- Lets a screw pull a bracket hard against a thin steel tube without denting it.
- Tube: 20 mm wide, 40 mm deep, 2 mm wall, with a 10.2 mm hole through both walls. Datum: the tube's inner side face.
- Bracket: a 3 mm steel leg, slid down past the tube's outer side; its inner face ends up 21.15 mm from the datum. Its hole is 5.2 mm, for an M5 × 16 screw.
- Nothing can be reached from the inner side once the robot is built.
- Load: about 100 N across the screw, from a guest pushing the head's screen.
- The tube is powder coated, about 0.07 mm thick, before the bracket goes on.
- Four per robot, 2000 a year.

With no access from the inner side, the sleeve itself has to be the nut, so it is tapped M5 right through. The screw reaches 13 mm into it past the 3 mm leg.

It is turned from S235, the same kind of steel as a welded tube, because it is welded in; the thread is cut after welding so that heat and spatter can't spoil it. The 10 mm outside fits the 10.2 mm hole and leaves a 2.5 mm wall round the thread.

At 21 mm long it fills the tube and stands 1 mm proud. The leg then bears on the sleeve's end, clear of the tube's paint, and the tube's wall carries none of the clamping. The sleeve goes through the powder coating with the tube, so a flanged silicone plug must mask its thread and its proud end; otherwise the leg would clamp on paint after all. The proud end is a 45° cone down to 8 mm, which leads the leg in as it slides down.

The model, in build123d:

```python
"""Crush sleeve. Takes a screw of the head, and is tapped after welding. Its end stands proud, clear of the paint, and leads the bracket's leg in."""

import math
from build123d import *

TUBE_W = 20
CRUSH_D = 10
CRUSH_PROUD = 1


def sin(degrees):
    return math.sin(math.radians(degrees))


def tan(degrees):
    return math.tan(math.radians(degrees))


def rounded_path(points, closed=False):
    """Lines through points (u, v); a third number rounds that corner."""
    edges, ends, n = [], [], len(points)
    for k, p in enumerate(points):
        corner = Vector(p[0], p[1])
        if len(p) < 3 or not p[2]:
            ends.append((corner, corner))
            continue
        back, on = ((Vector(*points[i % n][:2]) - corner).normalized() for i in (k - 1, k + 1))
        half = back.get_angle(on) / 2
        ends.append((corner + back * (p[2] / tan(half)), corner + on * (p[2] / tan(half)), corner + (back + on).normalized() * (p[2] / sin(half) - p[2])))
    for k, end in enumerate(ends):
        if len(end) == 3:
            edges.append(Edge.make_three_point_arc(end[0], end[2], end[1]))
        if (k < n - 1 or closed) and (ends[(k + 1) % n][0] - end[1]).length > 1e-6:
            edges.append(Edge.make_line(end[1], ends[(k + 1) % n][0]))
    return Wire(edges)


def upward(face):
    return face if face.normal_at().Z > 0 else -face


def outline(points):
    """A face within points (u, v), with rounded corners where a radius is given."""
    return upward(Face(rounded_path(points, closed=True)))


points = [(5 / 2, 0), (CRUSH_D / 2, 0), (CRUSH_D / 2, TUBE_W), (CRUSH_D / 2 - CRUSH_PROUD, TUBE_W + CRUSH_PROUD), (5 / 2, TUBE_W + CRUSH_PROUD)]

with BuildPart() as piece:
    with BuildSketch(Plane.XZ):
        add(outline(points))
    revolve()

result = piece.part
```
